Design the upright panel that holds a fuse block and a battery connector inside a mobile robot, and that stops the battery drawer.

Measure from the bay floor's upper face, the bay's centreline and the panel face toward the battery. The robot's base plate lies 133.5 mm above the floor. Plate and floor each have two 4.5 mm holes, 72 mm either side of centre and 11 mm behind that face; screws come from above and from below. The drawer's guides run past the panel on both sides, with 172 mm between their lips.

Both units mount on the far side. The connector is centred at 36.5 mm height, with M4 fixings 19 mm above and below; its 40 × 18 mm nose reaches through to the battery and floats. The fuse block has M4 fixings at 76.5 mm height, 60 mm either side. Its row of rear sockets, 102 mm long and 17 mm high, is centred at 112.5 mm and is plugged from the battery side.

The drawer's end wall, 25 mm high, meets the panel at floor level with a 100 N hand push. Dry; 150 a year.

This is a bracket between two parallel plates with units on one face, so a folded C does it in one piece: 1.5 mm galvanised sheet, laser-cut, two bends, no coating.

The web is 133.5 mm high and fills the space between floor and base plate. It is 170 mm wide, which leaves room for the fuse block's fixings at ±60 mm and 1 mm to the drawer's guide on each side. Both flanges are 20 mm deep and point away from the battery, so the drawer meets a plain face. They have 5.4 mm holes for clinch nuts, because nobody can hold a loose nut in there. The drawer pushes on the lowest 25 mm, next to the screwed flange, so the load goes into the floor and hardly bends the web.

The connector's window is 42 × 20 mm, 1 mm larger all round than the nose, so that it can float. The socket window is 108 × 21 mm. Four 4 mm holes take clinched studs, so each unit goes on with nuts from the open side.

CAD program (build123d, mm):

```python
"""Fuse panel, in the robot's coordinates: the bay floor's upper face is at Z = 131.5, the bay's centreline at Y = 0,
and the panel's face toward the battery at X = 152, with the units on its +X side."""

from build123d import *

CLINCH = {4: (5.4, 7.9), 5: (6.4, 8.7)}  # shank and body of self-clinching nuts
BASE_Z = 265
BAY_SHEET = 1.5
BAY_RADIUS = 1.5
BAY_Z = 130
BATTERY, BATTERY_PLAY, FLOOR_Z = (300, 160, 95), 0.5, BAY_Z + BAY_SHEET
TRAY_END = BATTERY[0] / 2 + BATTERY_PLAY + BAY_SHEET
PANEL_WIDTH, PANEL_FLANGE, PANEL_SCREWS = 170, 20, [(TRAY_END + 11, y) for y in (-72, 72)]  # the panel is the drawer's end stop
CONNECTOR_Z = 168
CONNECTOR_STUDS = [(0, -19), (0, 19)]
CONNECTOR_NOSE = (40, 18)
FUSE_BLOCK_Z = 224
FUSE_BLOCK_STUDS = [(-60, -16), (60, -16)]
FUSE_WINDOW = (108, 21)
FUSE_ROW = 20
PANEL_STUDS = [(y, CONNECTOR_Z + z) for y, z in CONNECTOR_STUDS] + [(y, FUSE_BLOCK_Z + z) for y, z in FUSE_BLOCK_STUDS]


def folded(line, thickness, radius):
    """The section of a folded sheet: one face follows the line, and the metal lies to its left."""
    line = [Vector(*p) for p in line]
    ways = [(b - a).normalized() for a, b in zip(line, line[1:])]
    lefts = [Vector(-w.Y, w.X) for w in ways]
    pairs = list(zip([lefts[0], *lefts], [*lefts, lefts[-1]]))
    other = [p + (a + b) * (thickness / (1 + a.dot(b))) for p, (a, b) in zip(line, pairs)]
    with BuildSketch() as section:
        Polygon(*line, *other[::-1], align=None)
        for p, q, (a, b) in list(zip(line, other, pairs))[1:-1]:
            outside, inside = (p, q) if a.cross(b).Z > 0 else (q, p)
            fillet(section.vertices().sort_by_distance(inside)[0], radius)
            fillet(section.vertices().sort_by_distance(outside)[0], radius + thickness)
    return section.sketch


def circles(points, diameter, plane=Plane.XY):
    with BuildSketch(plane) as pattern:
        with Locations(*points):
            Circle(diameter / 2)
    return pattern.sketch


tip = TRAY_END + PANEL_FLANGE
with BuildPart() as panel:
    extrude(Plane.XZ * folded([(tip, BASE_Z), (TRAY_END, BASE_Z), (TRAY_END, FLOOR_Z), (tip, FLOOR_Z)], BAY_SHEET, BAY_RADIUS), PANEL_WIDTH / 2, both=True)
    extrude(circles(PANEL_SCREWS, CLINCH[4][0]), BASE_Z, mode=Mode.SUBTRACT)
    with BuildSketch(Plane.YZ.offset(TRAY_END)):
        with Locations((0, FUSE_BLOCK_Z + FUSE_ROW)):
            RectangleRounded(*FUSE_WINDOW, 2)
        with Locations((0, CONNECTOR_Z)):
            RectangleRounded(CONNECTOR_NOSE[0] + 2, CONNECTOR_NOSE[1] + 2, 2)
        with Locations(*PANEL_STUDS):
            Circle(2)
    extrude(amount=BAY_SHEET, mode=Mode.SUBTRACT)

result = panel.part
```
